- Body of a sealed plunger limit switch: guides the plunger, houses the contact unit, carries the mountings. 100,000 a year.
- Datum: left of two M4 side holes, 33 mm apart; x right, z up.
- Plunger at x 10: stem 7.75, flange 8.8 stopping at z 13. Its 8.8 return spring stands on a 10.1×0.8 steel disc, top at z 2.8, which takes 60 N downward.
- Panel nut M14×1 above z 7.8, 8 N·m.
- Contact unit, from below, sizes at z −14.2, narrowing upward with 1.5° draft on each side: 39.4×13.4 about x 18 to z −3.1; 26.8×13.4 about x 16.35 to z −0.4. On it, at x 10, a 12.2 rubber ring seals at 1.5 high. Two 2 mm cross pins at x 0 and 36, z −11.9.
- Cover below z −14.9: 41.2×15.2 gasket against z −14.2; end clips 43.1 apart inside, windows 6.7 wide, upper edge z −2.7.
- Coolant, IP67, −10 to +80 °C.

The panel nut decides the material. It pulls with 8 / (0.2 × 0.014) = 2,900 N, or 50 MPa on the bushing's weakest ring of 57 mm², between the 12.77 thread root and the 9.54 spring well. Glass-filled plastic would creep under that. Zinc carries it at room temperature; 80 °C is to be tested. Die casting gives thread, thin walls and clip lugs in one shot.

The 14 mm bushing has flats 13.2 across where the die parts. Its 7.8 bore guides the stem over 5 mm with 0.05 play, and six flutes let coolant out of the spring's well.

A staked lip 0.4 thick holds the steel disc: 60 / (π × 10.2 × 0.4) = 4.7 MPa in shear.

The high part of the cavity lies between the mounting holes with about 1 mm of metal to each, so no screw enters the sealed room. The end lugs stand out 0.8 and are ramped below, for the clips to ride over.

The part in CadQuery (millimetres):

```python
"""Case. The origin lies 18 to the right of the brief's datum and 28.4 below it, in the middle of the width."""

from math import sqrt
import cadquery as cq

LENGTH, WIDTH, CASE_Z, TOP_Z, CORNER, DRAFT = 43, 18, 13.5, 32.9, 1.9, 2
HOLE_X, HOLE_PITCH, HOLE_Z, HOLE_D, SLOT_L = -18, 33, 28.4, 4.2, 4.7  # for two M4 screws
AXIS_X, COLLAR_D, COLLAR_Z, DIMPLE_Z = -8, 16, 36.2, 34.8
BUSH_D, BUSH_FLATS, BUSH_Z = 14, 13.2, 46.4  # ISO 261 M14x1, with flats where the die parts
LUG_W, LUG_H, LUG_OUT, LUG_Z, RELIEF = 6, 3, 0.8, 25.8, 2.2
RIB_X, RIB_L, RIB_W, RIB_H = 11.3, 13.4, 1.8, 0.2
PANEL_X, PANEL_L, PANEL_Z, PANEL_DEPTH = -1.7, 27.4, 19.5, 0.1
FLUTES, FLUTE_W, FLUTE_DEPTH = 6, 1, 0.45  # they vent the spring's well, down the whole bore
CROSS_X = 18
CROSS_Z = 16.5
CROSS_HOLE = 1.98
CROSS_SINK = 2.4
ROOM_L, ROOM_W, ROOM_R, CORE_DRAFT = 39.6, 13.6, 1.8, 1.5
VAULT_X, VAULT_L = -1.65, 27  # the high part of the room, between the mounting holes
LEDGE_W, LEDGE_Z, SHOULDER_Z, CEILING_Z = 0.9, 14.2, 25.3, 29.5
CORED_X, CORED_L, CORED_Z = 5, 12, 30.6  # the ceiling is cored out beside the seal
WELL_D, STEP_Z = 9.8, 41.4  # the return spring's well
SOCKET_D, STAKE_D, STAKE_DEPTH, LIP_H = 10.2, 10.7, 0.5, 0.4  # a ring punch lays the socket's mouth over the spring seat as a lip
LIP_D = sqrt(SOCKET_D ** 2 - (STAKE_D ** 2 - SOCKET_D ** 2) * STAKE_DEPTH / LIP_H)
CLIP_T = 0.3
RECESS = 0.4
CLIP_R = 4 * CLIP_T  # the tightest bend in spring strip
PLUNGER_D = 7.8
SEAT_T = 0.8
SEAT_Z = CEILING_Z + STAKE_DEPTH + LIP_H
RETURN_Z = SEAT_Z + SEAT_T
FIT = 0.1


def on_axis(z):
    return cq.Workplane("XY", origin=(AXIS_X, 0, z))


def room(top, length=ROOM_L, x=0, edge=0.4):
    """A drafted block that follows the case's inner walls."""
    outline = cq.Sketch().rect(length, ROOM_W).vertices().fillet(ROOM_R)
    return (
        cq.Workplane("XY", origin=(x, 0, LEDGE_Z))
        .placeSketch(outline)
        .extrude(top - LEDGE_Z, taper=CORE_DRAFT)
        .faces(">Z")
        .edges()
        .fillet(edge)
    )


def case_hollow():
    ledge = (
        cq.Workplane("XY", origin=(0, 0, CASE_Z - 1))
        .rect(ROOM_L + 2 * LEDGE_W, ROOM_W + 2 * LEDGE_W)
        .extrude(LEDGE_Z - CASE_Z + 1)
        .edges("|Z")
        .fillet(ROOM_R + LEDGE_W)
    )
    socket = on_axis(CEILING_Z).circle(SOCKET_D / 2).extrude(RETURN_Z - CEILING_Z)
    well = (
        on_axis(RETURN_Z)
        .circle(WELL_D / 2)
        .extrude(STEP_Z - RETURN_Z, taper=CORE_DRAFT)
        .faces(">Z")
        .edges()
        .fillet(0.2)
    )
    return (
        room(SHOULDER_Z)
        .union(room(CEILING_Z, VAULT_L, VAULT_X, 0.3))
        .union(room(CORED_Z, CORED_L, CORED_X))
        .union(ledge)
        .union(socket)
        .union(well)
    )


def case_casting():
    # one half, up to the parting plane
    case = (
        cq.Workplane("XZ")
        .polyline([
            (-LENGTH / 2, CASE_Z - 1),
            (LENGTH / 2, CASE_Z - 1),
            (LENGTH / 2, TOP_Z - CORNER),
            (LENGTH / 2 - CORNER, TOP_Z),
            (-LENGTH / 2 + CORNER, TOP_Z),
            (-LENGTH / 2, TOP_Z - CORNER),
        ])
        .close()
        .extrude(WIDTH / 2, taper=DRAFT)
        .edges("not >Y")
        .fillet(0.4)
        .cut(cq.Workplane("XY").rect(2 * LENGTH, 2 * WIDTH).extrude(CASE_Z))
    )

    # sunk panel for the rating
    panel = (
        cq.Workplane("XZ", origin=(0, -WIDTH / 2, 0))
        .center(PANEL_X, (PANEL_Z + TOP_Z) / 2)
        .rect(PANEL_L, TOP_Z - PANEL_Z)
        .extrude(-PANEL_DEPTH)
    )
    case = case.cut(panel)

    # corners relieved for the clips
    clip_inside = (
        cq.Workplane("XY")
        .rect(LENGTH + FIT, WIDTH - 2 * (RECESS + FIT))
        .extrude(TOP_Z)
        .edges("|Z")
        .fillet(CLIP_R + 0.3)
    )
    relief = (
        cq.Workplane("XZ")
        .polyline([(LENGTH / 2 - RELIEF, CASE_Z), (LENGTH / 2, CASE_Z), (LENGTH / 2, CASE_Z + RELIEF)])
        .close()
        .extrude(WIDTH / 2)
        .mirror("YZ", union=True)
        .cut(clip_inside)
    )
    case = case.cut(relief)

    # lugs, ramped below
    root, tip = LENGTH / 2 - 0.1, LENGTH / 2 + LUG_OUT
    lugs = (
        cq.Workplane("XZ")
        .polyline([(root, LUG_Z - LUG_H), (tip, LUG_Z - 1), (tip, LUG_Z), (root - 1, LUG_Z)])
        .close()
        .extrude(LUG_W / 2, taper=DRAFT)
        .mirror("YZ", union=True)
    )
    case = case.union(lugs).mirror("XZ", union=True)

    rib = (
        cq.Workplane("XY", origin=(RIB_X, 0, TOP_Z - RIB_H))
        .slot2D(RIB_L, RIB_W)
        .extrude(2 * RIB_H, taper=20)
    )
    collar = (
        on_axis(TOP_Z - 1)
        .circle(COLLAR_D / 2)
        .extrude(COLLAR_Z - TOP_Z + 1)
        .faces(">Z")
        .edges()
        .fillet(0.5)
    )
    bush = (
        on_axis(TOP_Z)
        .circle(BUSH_D / 2)
        .extrude(BUSH_Z - TOP_Z)
        .faces(">Z")
        .edges()
        .chamfer(0.5)
        .intersect(on_axis(TOP_Z - 1).rect(BUSH_FLATS, 2 * BUSH_D).extrude(BUSH_Z - TOP_Z + 2))
    )
    case = case.union(rib).union(collar).union(bush)

    # dimple
    case = case.cut(cq.Workplane("XY", origin=(AXIS_X, -COLLAR_D / 2 - 0.7, DIMPLE_Z)).sphere(1))

    holes = (
        cq.Workplane("XZ")
        .moveTo(HOLE_X, HOLE_Z)
        .circle(HOLE_D / 2)
        .moveTo(HOLE_X + HOLE_PITCH, HOLE_Z)
        .slot2D(SLOT_L, HOLE_D)
        .extrude(WIDTH / 2, both=True, taper=-0.6)
    )
    case = case.cut(holes).cut(case_hollow())

    for n in range(FLUTES // 2):
        flute = (
            on_axis(BUSH_Z)
            .slot2D(PLUNGER_D + 2 * FLUTE_DEPTH, FLUTE_W, 90 + n * 360 / FLUTES)
            .extrude(STEP_Z - BUSH_Z, taper=1)
        )
        case = case.cut(flute)
    return case


def case_blank():
    case = case_casting().cut(on_axis(STEP_Z).circle(PLUNGER_D / 2).extrude(BUSH_Z - STEP_Z))
    for side in (-1, 1):
        wall = cq.Plane(origin=(0, side * WIDTH / 2, CROSS_Z), xDir=(1, 0, 0), normal=(0, side, 0))
        case = (
            case.copyWorkplane(cq.Workplane(wall))
            .pushPoints([(-CROSS_X, 0), (CROSS_X, 0)])
            .cskHole(CROSS_HOLE, CROSS_SINK, 90, WIDTH / 2)
        )
    return case


# staked over the spring seat
stake = on_axis(CEILING_Z).circle(STAKE_D / 2).extrude(STAKE_DEPTH)
lip = on_axis(SEAT_Z - LIP_H).circle(SOCKET_D / 2).circle(LIP_D / 2).extrude(LIP_H)

result = case_blank().cut(stake).union(lip)
```
